Grit and leaves get into a generator's tank when it is filled in the field. We want a basket in the filler that catches them and lifts out for cleaning.

Heights are from the flat seat round the tank's 33 mm filler hole. The basket goes in from above through a 40 mm opening. The tank's floor is 75 mm below the seat, and the closed cap leaves 9 mm above it. A can's spout, 20 mm across, should go right in and stand on the bottom without jamming.

Use our bought nylon mesh, with 0.2 mm openings and 0.3 mm thick. It must be fixed so that no petrol passes round it. 50,000 a year.

Mesh alone is too limp to hold a spout, so a PA6 cage is moulded straight over it. PA6 stands petrol and bonds well to nylon mesh. The mesh runs 4 mm up into the solid band at the top, so there is no path round its edge.

The basket is 32 mm across at the seat, 0.5 mm clear of the hole all round, and hangs 38 mm deep. A 39 mm rim rests on the seat and still passes the 40 mm opening. Nothing fastens it, so it lifts out by hand.

With 1.5 mm walls the bore is 27.7 mm near the bottom, and the floor is flat over more than 24 mm. A 20 mm spout therefore stands flat instead of wedging.

Six ribs, 3.6 mm wide at the top, join the band to a small disc in the floor and leave the rest open to the mesh. Everything tapers by 1 degree, so the part leaves the mould along its axis.

The part in FreeCAD (millimetres):

```python
"""Strainer."""

from math import radians, tan

import FreeCAD as App
import Part
from FreeCAD import Vector

NECK_HOLE = 40
STRAINER_D, STRAINER_L, STRAINER_WALL, STRAINER_RIM, STRAINER_RIBS, MESH_T = 32, 38, 1.5, 1.5, 6, 0.3


def basket(skin, top):
    """All that lies at least skin inside the strainer's outside; its bore takes a 24 mm spout down to the floor."""
    r = STRAINER_D / 2 - skin
    cone = Part.makeCone(
        r - (STRAINER_L - skin) * tan(radians(1)),
        r + top * tan(radians(1)),
        top + STRAINER_L - skin,
        Vector(0, 0, skin - STRAINER_L),
    )
    bottom = min(cone.Edges, key=lambda e: e.CenterOfMass.z)
    # The seam runs midway between two ribs
    return cone.makeFillet(3 - skin, [bottom]).rotated(Vector(0, 0, 0), Vector(0, 0, 1), 180 / STRAINER_RIBS)


# Hub and ribs narrow downwards from z = -7
draft = (STRAINER_L - 7) * tan(radians(1))
hub = Part.makeCone(12 / 2 - draft, 12 / 2, STRAINER_L - 7, Vector(0, 0, -STRAINER_L))

x1 = STRAINER_D / 2 - (STRAINER_D - 8) / 2
x2 = STRAINER_D / 2 + (STRAINER_D - 8) / 2
y = 3.6 / 2
# The wedge widens along y, then is stood upright
rib = Part.makeWedge(
    x1 + draft, -STRAINER_L, -y + draft, -y, x1,
    x2 - draft, -7, y - draft, y, x2,
).rotated(Vector(0, 0, 0), Vector(1, 0, 0), 90)
ribs = [
    rib.rotated(Vector(0, 0, 0), Vector(0, 0, 1), i * 360 / STRAINER_RIBS)
    for i in range(STRAINER_RIBS)
]
windows = Part.makeCylinder(
    (STRAINER_D + 8) / 2, STRAINER_L - 7, Vector(0, 0, -STRAINER_L)
).cut(hub.multiFuse(ribs))

rim_r = (NECK_HOLE - 1) / 2
rim = Part.makeCone(rim_r, rim_r - STRAINER_RIM * tan(radians(1)), STRAINER_RIM)

result = (
    basket(0, 0)
    .cut(windows)
    .fuse(rim)
    .cut(basket(STRAINER_WALL, STRAINER_RIM))
    .cut(basket(STRAINER_WALL - MESH_T, -3))
    .removeSplitter()
)
Part.show(result)
```
